Two lined discs hold the shaft in a motor's holding brake. This part is the carrier between a disc's two linings.

- Linings: rings of 118 mm outside, 94 bore and 2.5 thick, bonded to both faces. The lined disc may be at most 8 mm thick.
- Hub: 22 straight-sided teeth, flanks at 30 degrees, 4.71 mm wide at 66 mm diameter, 69 mm over the tips and 62 mm at the roots. The disc must slide along it freely by a few tenths of a millimetre.
- Torque: up to 85 N m a disc, either way.
- It spins with the shaft at up to 2,000 rpm when released.
- Dry, with lining dust.
- 10,000 a year.

A flat plate with an inner spline is work for a press: at 10,000 a year, one compound die blanks rim and teeth together, so they are concentric. The outside is 118 mm, flush with the linings.

The linings leave 8 - 2 x 2.5 = 3 mm for the steel. That is enough at the teeth: 85 N m at 33 mm radius is 2,580 N, on 22 flanks of 3 x 2.4 mm between their rounded corners, or 16 MPa. If only a quarter of them touched it would be 65 MPa, which C45 bears.

The disc floats, so the spline has 0.15 mm of play at 66 mm diameter. That is a quarter of a degree at the shaft. The hole measures 63 mm over its inner tips and 70 mm at its roots, 0.5 mm clear of the hub at both, so only flanks touch. Corners are rounded by 0.6 mm, for the die's life and against cracks.

The model, in FreeCAD:

```python
"""Friction disc. The steel carrier of two linings."""

import math
import FreeCAD as App
import Part
from FreeCAD import Vector

LINING_D = 118
CARRIER_T = 3
SPLINE_TEETH, SPLINE_MODULE, SPLINE_ANGLE, SPLINE_PLAY, SPLINE_ROUND = 22, 3, 30, 0.15, 0.6
DISC_SPLINE = (63, 70)


def tan(degrees):
    return math.tan(math.radians(degrees))


def polar(radius, degrees):
    return radius * math.cos(math.radians(degrees)), radius * math.sin(math.radians(degrees))


def mirrored(points):
    return [(x, -y) for x, y in points]


def turned(points, degrees):
    cos, sin = polar(1, degrees)
    return [(x * cos - y * sin, x * sin + y * cos) for x, y in points]


def spline_corners(diameters, play=0):
    """Corners of the hub's teeth, or of the hole that slides on them; the flanks are straight."""
    flank = [(d / 2, math.pi * SPLINE_MODULE / 4 + play / 2 - (d - SPLINE_MODULE * SPLINE_TEETH) / 2 * tan(SPLINE_ANGLE)) for d in diameters]
    return [p for k in range(SPLINE_TEETH) for p in turned([*mirrored(flank), *flank[::-1]], 360 * k / SPLINE_TEETH)]


def spline_prism(diameters, height, play=0):
    points = [Vector(x, y, 0) for x, y in spline_corners(diameters, play)]
    outline = Part.makePolygon(points + points[:1])
    prism = Part.Face(outline).extrude(Vector(0, 0, height))
    upright = [e for e in prism.Edges if abs(e.Vertexes[0].Z - e.Vertexes[-1].Z) > height / 2]
    return prism.makeFillet(SPLINE_ROUND, upright)


disc = Part.makeCylinder(LINING_D / 2, CARRIER_T)
disc = disc.cut(spline_prism(DISC_SPLINE, CARRIER_T, SPLINE_PLAY))

result = disc
Part.show(result)
```
